A round service hatch on a rescue lifebuoy has to keep out water at 1 m depth, and this part seals it. The hatch is a flat plastic disc, 172 mm across; below it lies a machined plastic seat, 174 mm across, round a 140 mm opening. Six M4 screws on a 158 mm circle pull the hatch down onto plain spacers, 7 mm across and 3.5 mm high, which set the final gap. The joint is opened for service and closed again by hand, in salt or fresh water and in sun. 600 a year.

The screws stand 79 mm apart on a plastic disc, so a hard seal would bow the hatch between them. Closed-cell silicone sponge is soft enough, does not soak up water and recovers when the hatch is opened.

The sheet is 5 mm thick and the spacers stop it at 3.5 mm, a squeeze of 30 percent that does not depend on how hard the screws are turned. The ring covers all the land under the hatch, from 140 to 172 mm. Its six holes are 7 mm, so they hold the spacers in place during assembly. That leaves 5.5 mm of unbroken sponge inside the spacers and 3.5 mm outside them, so water that follows a screw still meets a seal. It is laser-cut from sheet, with no tool to pay back.

The model, in OpenSCAD:

```openscad
// Hatch gasket.

$fn = 192;

HATCH_D = 172;
HATCH_PCD = 158;
HATCH_SCREWS = 6;
OPENING_D = 140;
GASKET_T = 5;
LIMITER_D = 7;

module ring_of(pcd, count, start = 0) {
    for (k = [0 : count - 1])
        rotate(start + 360 * k / count)
            translate([pcd / 2, 0])
                children();
}

linear_extrude(height = GASKET_T)
    difference() {
        circle(d = HATCH_D);
        circle(d = OPENING_D);
        ring_of(HATCH_PCD, HATCH_SCREWS, 90)
            circle(d = LIMITER_D);
    }
```
